The carriage of a floor-track robot straddles a fixed cover. On each side, an upright wall joins the shelf on the guide blocks to the deck that carries the robot.

- Shelf and deck are steel plates, 39.5 and 39 mm thick and 1,360 mm long. The wall joins the shelf for good; the deck lies 136.5 mm above the shelf's top, comes off for service, and must return to the same place.
- Room: an 80 mm wide strip between the cover and the shelf's outer edge. Its middle is 120 mm outside the rail.
- A hard stop of the robot pulls at the rail with 53 kN, so the deck joint is pried with 6.4 kNm.
- On either side of the carriage, lines pass through 330 mm from its middle, toward the same end. They need a way 60 mm wide, just above the shelf. A 120 × 46 mm sealing frame with screws 102 mm apart covers it outside.
- 120 a year, two per carriage.

The joint to the deck decides the thickness. Nine M16 screws at 150 mm pitch, at about 110 kN each, less the pull of 53 kN, keep a 60 mm wide joint fully closed up to (9 × 110 − 53) × 60/6 mm = 9.4 kNm. A 40 mm wall would reach 6.2, less than the 6.4 asked. So I flame-cut it from 60 mm S355 plate, which leaves 10 mm free on each side of the strip.

Bending is harmless: across the 1,200 mm left beside the cable ways, 6.4 kNm gives 9 MPa.

The foot is milled first. The top is milled and tapped only after welding and stress relief, so it ends flat and at height. Two 16 mm dowels, 1,050 mm apart, bring the deck back to its place. Their holes are reamed through deck and wall together, once the deck is screwed on, since it sits on four dowels in two separate walls.

The cable ways are notches in the foot, 80 by 42 mm, which the shelf closes. There is one toward each end, so one part serves both sides. The sealing frame comes down to 1 mm above the shelf and reaches 20 mm past the way on each side, where a weld would keep it from lying flat. So I end the outer weld 25 mm short of each way, which leaves 1,100 mm of it.

The part in CadQuery (millimetres):

```python
"""The wall between shelf and deck, drawn in its place on the carriage.

x runs outward from the track's middle, with the rail at 460; y runs along the track from the carriage's middle;
z runs up from the floor, with the shelf's top at 334.5.
"""

import math
import cadquery as cq

PITCH = {6: 1, 16: 2}
BEAM = 150
BEAM_Z = 55
SEAT_T = 35
RAIL_SHOULDER = 5
SEAT_TOP = BEAM_Z + BEAM + SEAT_T
RAIL_Z = SEAT_TOP - RAIL_SHOULDER
GUIDE_H = 60
FRAME_DOWEL = (16, 40)
DECK_HALF = 620
DECK_LENGTH = 1360
DECK_Z = 510
DECK_T = 39
SHELF_Z = RAIL_Z + GUIDE_H
SHELF_T = 39.5
CHEEK_T = 60
ENTRY_FRAME = (120, 46, 10)


def hole(d, wide, drill, depth):
    """A cutter down from the origin: d wide at first, then the drill's width to its full depth and point."""
    r, core = d / 2, drill / 2
    return (
        cq.Workplane("XZ")
        .polyline([(0, 0), (r, 0), (r, -wide), (core, -wide), (core, -depth), (0, -depth - 0.6 * core)])
        .close()
        .revolve(360, (0, 0), (0, 1))
        .val()
    )


def tapped(size, depth):
    return hole(size, depth, size - PITCH[size], depth + math.ceil(2 * PITCH[size]))


def reamed(d, depth):
    return hole(d, depth - 0.1, d - 0.3, depth)


SHELF_TOP, CHEEK_X = SHELF_Z + SHELF_T, DECK_HALF - CHEEK_T / 2 - 10
DECK_SCREW_YS = [150 * k for k in range(-4, 5)]
DECK_DOWEL_YS = (-525, 525)
CHEEK_TOP = DECK_Z - DECK_T
# The outer weld to the shelf ends 25 mm short of each cable way, so that the entry frame lies flat
CHEEK_PORTS = [(s * 330, SHELF_TOP + ENTRY_FRAME[1] / 2 + 1) for s in (1, -1)]
ENTRY_FRAME_SCREWS = [(y + s * 51, z) for y, z in CHEEK_PORTS for s in (-1, 1)]

cheek = cq.Workplane("XY", origin=(CHEEK_X, 0, SHELF_TOP)).box(
    CHEEK_T, DECK_LENGTH, CHEEK_TOP - SHELF_TOP, centered=(True, True, False)
)

cable_ways = (
    cq.Workplane("YZ")
    .pushPoints([(y, SHELF_TOP + 11) for y, _ in CHEEK_PORTS])
    .rect(80, 62)
    .extrude(DECK_HALF)
    .edges("|X")
    .fillet(15)
)

frame_screw = tapped(6, 12)
frame_screws = (
    cq.Workplane("YZ", origin=(CHEEK_X + CHEEK_T / 2, 0, 0))
    .pushPoints(ENTRY_FRAME_SCREWS)
    .eachpoint(lambda loc: frame_screw.moved(loc), True)
)

top = cq.Workplane("XY", origin=(CHEEK_X, 0, CHEEK_TOP))
deck_screw = tapped(16, 32)
deck_screws = top.pushPoints([(0, y) for y in DECK_SCREW_YS]).eachpoint(lambda loc: deck_screw.moved(loc), True)
deck_dowel = reamed(FRAME_DOWEL[0], FRAME_DOWEL[1] / 2 + 2)
deck_dowels = top.pushPoints([(0, y) for y in DECK_DOWEL_YS]).eachpoint(lambda loc: deck_dowel.moved(loc), True)

result = cheek.cut(cable_ways).cut(frame_screws).cut(deck_screws).cut(deck_dowels)
```
